We need 12,000 a year of a part that holds down one long edge of a soft rubber valve flap, 1.5 mm thick, in the floor of a pool robot.

The flap covers an opening 120 mm long and 20 mm wide. From the opening's centre, two 3.5 mm screws with 6.7 mm heads stand at x = ±42 and y = 17.5, and they pass through the flap into plastic bosses. The flap ends at y = 24. It must bend up along a straight line just outside the opening, whose edge is at y = 10, and must not gape between or beyond the screws. The flow lifts it with only about 1 N, but it opens and closes for years in chlorinated water, among grit.

Two screw heads alone would pinch the rubber at two points and let it lift between them. A stiff strip spreads their grip over the whole length of the opening.

It is 120 × 11 mm, from y = 12 to 23. The near edge is the line on which the flap bends, 2 mm clear of the opening. The screw line runs along the strip's middle, with 3.5 mm of metal on each side of the 4 mm holes.

Stainless 316 sheet, 1 mm thick, is stiff enough over the 84 mm between screws for a load of about 1 N, and it lasts in chlorinated water. At 12,000 a year a small compound die pays. It pierces and blanks in one stroke, which keeps the holes true to the edge. The strips are tumbled afterwards, so no burr cuts the rubber where it bends. Corners have 3 mm radii.

CAD program (FreeCAD, mm):

```python
"""Flap strip."""

import FreeCAD as App
import Part
from FreeCAD import Vector

INLET = (120, 20)


def row(count, pitch):
    return [(k - (count - 1) / 2) * pitch for k in range(count)]


FLAP_SCREWS = [(x, INLET[1] / 2 + 7.5) for x in row(2, 84)]
STRIP_T = 1
STRIP_R = 3


def make_strip():
    x = INLET[0] / 2
    y0, y1 = INLET[1] / 2 + 2, INLET[1] / 2 + 13
    strip = Part.makeBox(2 * x, y1 - y0, STRIP_T, Vector(-x, y0, 0))
    # round corners
    corners = [e for e in strip.Edges if e.BoundBox.ZLength > STRIP_T / 2]
    strip = strip.makeFillet(STRIP_R, corners)
    screws = [Part.makeCylinder(2, STRIP_T + 2, Vector(sx, sy, -1)) for sx, sy in FLAP_SCREWS]
    return strip.cut(screws)


result = make_strip()
Part.show(result)
```
